- The lower half of a small housing on top of a drone's mast. It holds a GPS board with a compass, which must stay in line with the craft to within half a degree.
- Datum: the board's centre in plan, y aft; heights from the mast's top face.
- Mast: a flange 10.4 wide from y -8.4 to 0.6. Two 1.7 mm screws rise through 2 mm holes in it at x ±3, y -2.6 and stand 3.5 mm proud. A cable comes up at y -9 through a 3.4 mm hole.
- Board: 27 x 25.4 x 0.8 mm, underside 4.6 mm up, with edge notches of 1.6 mm diameter at x ±13.5, y -8 and 5.
- A copper sheet 0.3 mm thick lies under the board.
- Lid: meets the tray 6 mm up, on an outline 34.8 mm wide from y -21.6 to 22. It has pilot holes for 1.7 x 5 mm screws at x 0, y ±15.6.
- Sun and wind; 30,000 a year.

Four posts carry the board, and each ends in a 1.5 mm peg that stands in one of its notches. The play of about 0.1 mm over the 27 mm between pegs lets the compass turn by roughly 0.2° in the tray, which leaves 0.3° for the tray on the mast and the mast on the craft.

The mast's two screws alone would miss that: with 0.15 mm of play to each side, 3 mm from the middle, they let the tray sit up to 2.9° askew. So it is screwed and bonded to the mast in a jig that holds it square within 0.2°, or 0.15 mm over its length of 43.6 mm; the compass is then true to the mast to about 0.4°. The lid goes on first, because the mast runs under its front screw. The bond thus closes the housing for good, and a faulty board can't be changed alone.

Screws alone don't hold the mast true to the craft either. Its foot's two have 0.15 mm of play to each side, 8.7 mm from the middle, and let it sit up to 1.0° askew on the roof. The mast's designer is asked to have the foot screwed and bonded there with the mast raised and the tray held square to the roof in a second jig, again within 0.2°. That also takes out the tray's error on the mast, and leaves the compass true to the craft to about 0.4°. The last 0.1° is for the hinge, and must be measured after folding: the play of 0.15 mm on its pin, over 10.6 mm, allows 0.8° if the stop doesn't square the mast.

The tray is a shallow bowl with 1.2 mm walls. It starts at the lid's full outline and draws in to a flat floor about 24 mm wide, which rests on the mast. The slope leaves the mould freely.

Two bosses on the floor take the mast's screws and hold up the middle of the board. The lid's screws enter from below, with their heads sunk 4.4 mm deep in wells, so no screw hole opens upward. ASA stands the sunlight on top of the craft, and injection moulding gives bosses, pegs and wells in one shot.

The model, in FreeCAD:

```python
"""Puck tray. The board's centre is at y = 40, and the mast's top face at z = 82."""

import math
import FreeCAD as App
import Part
from FreeCAD import Vector

SMALL_SCREW_D = 1.7
SMALL_PILOT_D = 1.35
PUCK_HOLE = (0, 31)
MAST_HOLE_D = 3.4
PUCK_SEAM, PUCK_WALL = 88, 1.2
PUCK = [(0, 18.4), (16, 19.8), (17.4, 29), (16.6, 46), (14, 59.5), (0, 62)]
PUCK_TRAY = [(88.8, -0.1, -0.1, -0.1), (PUCK_SEAM, 0, 0, 0), (86.2, 0.7, 0.9, 1.1), (84, 2.4, 3, 3.4), (82, 5.2, 6.2, 7)]
PUCK_FLOOR = PUCK_TRAY[-1][0]
PUCK_SCREWS, PUCK_SCREW_Z = [(0, 24.4), (0, 55.6)], 86.4
MAST_SCREWS = [(-3, 37.4), (3, 37.4)]  # they only clamp the tray: a jig squares it to the mast while the bond sets
GPS_BOARD, GPS_Y, GPS_Z = (27, 25.4, 0.8), 40, 86.6
GPS_NOTCHES, GPS_NOTCH_D = [(x, y) for x in (-13.5, 13.5) for y in (-8, 5)], 1.6  # pegs in them keep the compass in line with the tray


def tan(degrees):
    return math.tan(math.radians(degrees))


def symmetric(half):
    """A closed outline from its +X half."""
    return [*half, *((-x, y) for x, y in reversed(half) if x)]


def rounded(points, reach):
    """A closed outline in XY whose corners are blended over that reach."""
    pts = [Vector(*p) for p in points]
    toward = lambda p, q: p + (q - p).normalize() * min(reach, 0.45 * (q - p).Length)
    corners = [(toward(p, a), p, toward(p, b)) for a, p, b in zip(pts[-1:] + pts, pts, pts[1:] + pts[:1])]
    edges = []
    for c, d in zip(corners, corners[1:] + corners[:1]):
        curve = Part.BezierCurve()
        curve.setPoles(list(c))
        edges += [curve.toShape(), Part.LineSegment(c[2], d[0]).toShape()]
    return Part.Wire(edges)


def even(rows, count):
    """Rows of sizes at even steps, on curves through the given ones that never overshoot: a loft through uneven sections bulges."""
    steps = [math.hypot(b[0] - a[0], max(abs(v - u) for u, v in zip(a[1:], b[1:]))) for a, b in zip(rows, rows[1:])]
    rates = [[(v - u) / h for u, v in zip(a, b)] for a, b, h in zip(rows, rows[1:], steps)]
    slopes = [rates[0], *([2 * p * q / (p + q) if p * q > 0 else 0 for p, q in zip(a, b)] for a, b in zip(rates, rates[1:])), rates[-1]]
    out = []
    for i in range(count):
        s, k = i * sum(steps) / (count - 1), 0
        while k < len(steps) - 1 and s > steps[k]:
            s, k = s - steps[k], k + 1
        t, h = s / steps[k], steps[k]
        out.append(tuple((1 + 2 * t) * (1 - t) ** 2 * a + t * (1 - t) ** 2 * h * p + t * t * (3 - 2 * t) * b + t * t * (t - 1) * h * q for a, b, p, q in zip(rows[k], rows[k + 1], slopes[k], slopes[k + 1])))
    return out


def peg(at, tip, root, d, draft=0.6):
    """A round boss or core pin along Z, d across at its tip and growing toward its root."""
    wide = d + 2 * abs(root - tip) * tan(draft)
    return Part.makeCone(d / 2, wide / 2, abs(root - tip), Vector(*at, tip), Vector(0, 0, root - tip))


def pilot(at, tip, root, d):
    """The cored hole for a screw that cuts its own thread: d across at half its depth."""
    return peg(at, tip, root, d - abs(root - tip) * tan(0.6))


def dish(half, rows, wall=0.0, blend=6):
    """A bowl from a plan outline that draws in from row to row; it is cut off at its seam. With a wall, the room in it, which begins a little past the seam."""
    wide, front, rear, wires = max(x for x, _ in half), half[0][1], half[-1][1], []
    seam, rows = rows[1][0], even(rows, 14)
    for k, (z, *insets) in enumerate(rows):
        a, b = rows[max(k - 1, 0)], rows[min(k + 1, len(rows) - 1)]
        dx, d0, d1 = (inset + wall * math.hypot(1, (b[i] - a[i]) / (b[0] - a[0])) for i, inset in enumerate(insets, 1))
        points = [(x * (wide - dx) / wide, front + d0 + (y - front) * (1 - (d0 + d1) / (rear - front)), z) for x, y in symmetric(half)]
        wires.append(rounded(points, blend))
    bowl = Part.makeLoft(wires, True, False, False, 8)
    if wall:
        low, high = rows[-1][0] + wall, rows[0][0] + 1
    else:
        low, high = rows[-1][0] - 1, seam
    return bowl.common(Part.makeBox(2 * wide + 2, rear - front + 2, high - low, Vector(-wide - 1, front - 1, low)))


GPS_POSTS = [(x, GPS_Y + y) for x, y in GPS_NOTCHES]


def tray_holes():
    holes = [h for at in PUCK_SCREWS for h in (peg(at, PUCK_SCREW_Z, PUCK_FLOOR - 1, 3.5), peg(at, PUCK_SEAM + 0.1, PUCK_SCREW_Z, SMALL_SCREW_D + 0.3))]
    holes += [pilot(at, GPS_Z + 0.1, PUCK_FLOOR - 1, SMALL_PILOT_D) for at in MAST_SCREWS]
    return [*holes, peg(PUCK_HOLE, PUCK_FLOOR + PUCK_WALL + 0.1, PUCK_FLOOR - 1, MAST_HOLE_D, 1)]


bosses = [peg(at, PUCK_SEAM, PUCK_FLOOR - 1, 5.5) for at in PUCK_SCREWS] + [peg(at, GPS_Z, PUCK_FLOOR, 3.6) for at in MAST_SCREWS]
room = dish(PUCK, PUCK_TRAY, PUCK_WALL).cut(bosses + [peg(at, GPS_Z, PUCK_FLOOR, 3.2) for at in GPS_POSTS])

tray = dish(PUCK, PUCK_TRAY).cut(room).cut(tray_holes())
tray = tray.multiFuse([peg(at, GPS_Z + GPS_BOARD[2], GPS_Z - 0.3, GPS_NOTCH_D - 0.1, 1) for at in GPS_POSTS])

result = tray.removeSplitter()
Part.show(result)
```
